This plate sits a third of the way up a round robot and carries its bumper. Dimensions are in mm from the robot's axis, x rearward and y right.

It lies on four 6 mm posts at (±33, ±47), and M3 studs rise from these through it. Eight bumper pillars stand on it, each with an 8 mm foot and an M3 screw from below: two at (53, ±16.5), and the same pair repeated every quarter turn. The bumper's switches are on a board above, so the pillars must stand where they should. A push of 5 N reaches the pillars, acting 15 mm above the plate.

Two things pass through. One is a cable with its plug on, 22.8 x 3.5 mm, at (-14, -12), long side along y. The other is a 5 mm silicone tube, centred on (30.6, 4.1) halfway through the plate and leaning about 40 degrees from vertical in the y direction. Neither may chafe. The yearly need is 12.

All the work here is in one plane, so a flat laser-cut disc does it, in 3 mm aluminium. At 124 mm across it supports the whole foot of every pillar, with 2.5 mm left to the rim.

Pillar holes are 3.2 mm, close on their M3 screws, because the pillars set where the bumper meets its switches. The post holes can be looser, at 3.4 mm.

The cable's slot is 7 x 27 mm with 1.5 mm corners, so the 22.8 x 3.5 mm plug passes without being taken off its wires. The leaning tube needs more than its own 5 mm: cut level it measures 6.5 mm, and it shifts another 2.5 mm through the plate's thickness. An 11 mm hole at (30.6, 4.1), in line with the tube, clears it by 0.9 mm at the tightest point. The plate can shift 0.2 mm on its studs, which still leaves 0.7 mm. The same hole at (29.5, 4.5) would leave only 0.2 mm to begin with, and the tube could then rub on the edge. The deck is tumbled to take off sharp edges beside cable and tube, then black anodised.

The part in FreeCAD (millimetres):

```python
"""Middle deck."""

import FreeCAD as App
import Part
from FreeCAD import Vector

M3_CLEAR = 3.4
STUD_BORE = 3.2  # here for the pillars' screws; the studs pass through M3_CLEAR
DECK_D = 124
DECK_T = 3
POST_X = 33
POST_Y = 47
POSTS = [(x, y) for y in (-POST_Y, POST_Y) for x in (-POST_X, POST_X)]
BUMPER_TURNS = {"rear": 0, "right": 90, "front": 180, "left": 270}
PILLAR_X = 53
PILLAR_Y = 16.5
TUBE_SLOT = (30.6, 4.1)  # the leaning tube's middle, halfway through the deck
TUBE_SLOT_D = 11
HARNESS_SLOT_AT, HARNESS_SLOT_SIZE = (-14, -12), (7, 27)  # the harness passes with its plug on
PILLARS = [tuple(App.Rotation(Vector(0, 0, 1), turn).multVec(Vector(PILLAR_X, s * PILLAR_Y, 0)))[:2] for turn in BUMPER_TURNS.values() for s in (-1, 1)]


def hole(at, diameter):
    return Part.makeCylinder(diameter / 2, DECK_T + 2, Vector(at[0], at[1], -1))


deck = Part.makeCylinder(DECK_D / 2, DECK_T)

x, y = HARNESS_SLOT_AT
width, length = HARNESS_SLOT_SIZE
harness_slot = Part.makeBox(width, length, DECK_T + 2, Vector(x - width / 2, y - length / 2, -1))
harness_slot = harness_slot.makeFillet(1.5, [e for e in harness_slot.Edges if e.BoundBox.ZLength > DECK_T])

cuts = [harness_slot]
cuts += [hole(at, M3_CLEAR) for at in POSTS]
cuts += [hole(at, STUD_BORE) for at in PILLARS]
cuts.append(hole(TUBE_SLOT, TUBE_SLOT_D))

result = deck.cut(cuts)
Part.show(result)
```
